Design the fixed axle stub that a driven wheel turns on. Distances run outward from the steering axis.

The steering knuckle's face is at 168, with a 140 mm register bore and eight M20 screws on a 206 circle. The hub begins at 208 and turns, with a brake disc of 256 mm bore round the flange from 188 to 212. Its seal runs on 170 mm diameter up to 226. The inner bearing, 150 bore, sits from 226 to 285. From 372 to 456 comes a sleeve that carries the outer bearing and holds the ring gear: it is centred on 120 mm, splined 120 × 38 × 3 to JIS D 2001, and passes 8.1 kNm. An M110 × 2 nut, 19 thick and locked by a tab washer, pushes it against the outer bearing and so sets the play of both bearings.

A drive shaft runs through the middle in a bush, 72 outside and 50 long, which begins at 195, right behind an 80 by 10 seal on the knuckle's side. The wheel carries 230 kN at 320, plus up to 50 kN sideways at the ground, 808 below. The hub runs in oil, which also reaches the bush through the spindle's open outer end; the 80 by 10 seal keeps it from the knuckle. 160 a year.

The worst section is the shoulder at 226, where the diameter drops to 150 over a 72 mm bore. The wheel's weight bends it with 230 × 0.094 = 21.6 kNm and the side force adds 50 × 0.808 = 40.4. Over a modulus of 313,000 mm³ that is about 200 MPa nominal, in a part that must not break. I choose quenched and tempered 42CrMo4, drop-forged so that the flange isn't turned away from thick bar, then turned.

A sharp corner at that shoulder would multiply the stress by 4 or more, just where it is highest, so it has a fillet of 2.5 mm, which clears the bearing's 3 mm corner and brings the factor down to about 2.5. The groove before the spline has fillets of 2 mm, and the flange has one of 1.5 mm at 206: one of 2 would run right up to the hub's seal and to the edges of the screws' counterbores.

The flange is 250 across and 38 thick. It ends at 206, only 2 mm short of the hub, so the screw heads sink 21 mm into it.

Past the inner bearing the body tapers from 150 to 120 for the sleeve. A groove 20 mm wide before the spline gives the hob room to run out, and another relieves the thread. A slot through the thread holds the washer's tab. Inside, the bore steps from 80 for the seal to 72 for the bush, then to 68, which stops the bush. The bearing seat is ground.

The model, in CadQuery:

```python
"""Spindle."""

import math
import cadquery as cq

KNUCKLE_FACE = 168
HUB_BEARING = (150, 225, 59, 59, 46)  # 33030, C 457 kN and C0 865: bore, outside, width, inner ring, outer ring
SPINDLE_SEAT = HUB_BEARING[0] - 0.07
SPINDLE_PILOT, SPINDLE_FLANGE_D, SPINDLE_FLANGE_T, SPINDLE_PCD, SPINDLE_BORE, SEAL_SEAT = 140, 250, 38, 206, 72, 170
INNER_BEARING = 226
OUTER_BEARING = 434
GEAR_M = 3
RING_SPLINE = 38
SPLINE_SHIFT = 0.8
SPLINE_ROOT = 0.25
SPLINE_PLAY = 0.08
RING_HUB_T = 22
NUT_THREAD = 110
NUT_T = 19
TAB_W = 12
TAB_R = 50
SUN_SEAL_D = 80
SUN_SEAL_W = 10
JOINT_OUT = 143
NECK_L = 40
SHAFT_BUSH_L = 50
CLEAR = {3: 3.4, 4: 4.5, 5: 5.5, 6: 6.6, 8: 9, 10: 11, 12: 13.5, 16: 17.5, 20: 22, 24: 26}  # ISO 273 holes


def half_section(points):
    """What a turned piece is revolved from: (diameter, z) round its section."""
    return cq.Workplane("XZ").polyline([(d / 2, z) for d, z in points]).close()


SPLINE_WIDER = 2 * SPLINE_SHIFT * GEAR_M * math.tan(math.radians(20))  # what the shift adds to a tooth


def spline(n, z0, z1):
    """The gaps of a JIS D 2001 shaft, with a tooth on +x."""
    pitch, thin = GEAR_M * n / 2, SPLINE_PLAY / 2 - SPLINE_WIDER
    base, tip, root = pitch * math.cos(math.radians(20)), pitch + 1.2 * GEAR_M, pitch - SPLINE_ROOT * GEAR_M
    middle = (root + tip) / 2

    def involute(a):
        return math.tan(a) - a

    def half(r):
        return (math.pi * GEAR_M / 2 - thin) / (2 * pitch) + involute(math.radians(20)) - involute(math.acos(base / r))

    def at(r, a):
        return (r * math.cos(a), r * math.sin(a))

    gaps = cq.Workplane("XY", origin=(0, 0, z0)).circle(GEAR_M * (n / 2 + 3)).moveTo(*at(root, -half(root)))
    for k in range(n):
        t = 2 * math.pi * k / n
        gaps = (
            gaps.threePointArc(at(middle, t - half(middle)), at(tip, t - half(tip)))
            .threePointArc(at(tip, t), at(tip, t + half(tip)))
            .threePointArc(at(middle, t + half(middle)), at(root, t + half(root)))
            .threePointArc(at(root, t + math.pi / n), at(root, t + 2 * math.pi / n - half(root)))
        )
    return gaps.close().extrude(z1 - z0)


SUN_JOURNAL = JOINT_OUT + NECK_L
PILOT_AT = KNUCKLE_FACE - 18
SUN_BUSH_AT = SUN_JOURNAL + 2 + SUN_SEAL_W
SPINDLE_NECK, SPINDLE_SINK, RING_AT = 120, 21, OUTER_BEARING + RING_HUB_T
INNER_CUP, OUTER_CUP = INNER_BEARING + HUB_BEARING[2], OUTER_BEARING - HUB_BEARING[2]
SLEEVE_AT = OUTER_CUP - 3
SPINDLE_RUN_OUT, SPINDLE_RELIEF, SPINDLE_END = (SLEEVE_AT + 22, SLEEVE_AT + 42), (RING_AT - 5, RING_AT - 1), RING_AT + NUT_T + 4
SPINDLE_TAPER, SPINDLE_PILOTED, RUN_OUT_D = (INNER_CUP + 15, SLEEVE_AT - 8), SPINDLE_NECK - 0.04, SPINDLE_NECK - 9  # neck and spline centre the ring hub
KEYWAY_R = TAB_R + TAB_W / 2 - 5  # where the round end of the tab's slot has its centre
SHOULDER_R, FLANGE_R, GROOVE_R = 2.5, 1.5, 2  # fillets: within the bearing's 3 mm corner; clear of seal and counterbores; in the run-out groove

flange, seat, end, bush_end = KNUCKLE_FACE + SPINDLE_FLANGE_T, SPINDLE_SEAT, SPINDLE_END, SUN_BUSH_AT + SHAFT_BUSH_L
neck, (a, b), (c, d) = SPINDLE_PILOTED, SPINDLE_RUN_OUT, SPINDLE_RELIEF

part = half_section([
    (SUN_SEAL_D, PILOT_AT), (SPINDLE_PILOT - 2.06, PILOT_AT), (SPINDLE_PILOT - 0.06, PILOT_AT + 1), (SPINDLE_PILOT - 0.06, KNUCKLE_FACE), (SPINDLE_FLANGE_D, KNUCKLE_FACE),
    (SPINDLE_FLANGE_D, flange), (SEAL_SEAT, flange), (SEAL_SEAT, INNER_BEARING - 2), (SEAL_SEAT - 2, INNER_BEARING), (seat, INNER_BEARING), (seat, SPINDLE_TAPER[0]),
    (neck, SPINDLE_TAPER[1]), (neck, a), (RUN_OUT_D, a), (RUN_OUT_D, b), (neck, b), (neck, c), (NUT_THREAD - 3, c), (NUT_THREAD - 3, d),
    (NUT_THREAD, d), (NUT_THREAD, end - 1.5), (NUT_THREAD - 3, end), (SPINDLE_BORE - 4, end), (SPINDLE_BORE - 4, bush_end), (SPINDLE_BORE, bush_end),
    (SPINDLE_BORE, SUN_BUSH_AT), (SUN_SEAL_D, SUN_BUSH_AT),
]).revolve(360, (0, 0, 0), (0, 1, 0))

for across, z, r in ((seat, INNER_BEARING, SHOULDER_R), (SEAL_SEAT, flange, FLANGE_R), (RUN_OUT_D, a, GROOVE_R), (RUN_OUT_D, b, GROOVE_R)):
    part = (
        part.edges("%CIRCLE")
        .filter(lambda edge: abs(edge.radius() - across / 2) < 1e-3 and abs(edge.Center().z - z) < 1e-3)
        .fillet(r)
    )

part = part.cut(spline(RING_SPLINE, b - GROOVE_R, c))  # the hob runs out through the groove's fillet

keyway = (
    cq.Workplane("XY", origin=(0, 0, c + 1))
    .center(KEYWAY_R + TAB_W, 0)
    .slot2D(3 * TAB_W, TAB_W)
    .extrude(end - c)
)
part = part.cut(keyway)

result = (
    part.copyWorkplane(cq.Workplane("XY", origin=(0, 0, flange)))
    .polarArray(SPINDLE_PCD / 2, 22.5, 360, 8)
    .cboreHole(CLEAR[20], 32, SPINDLE_SINK)
)
```
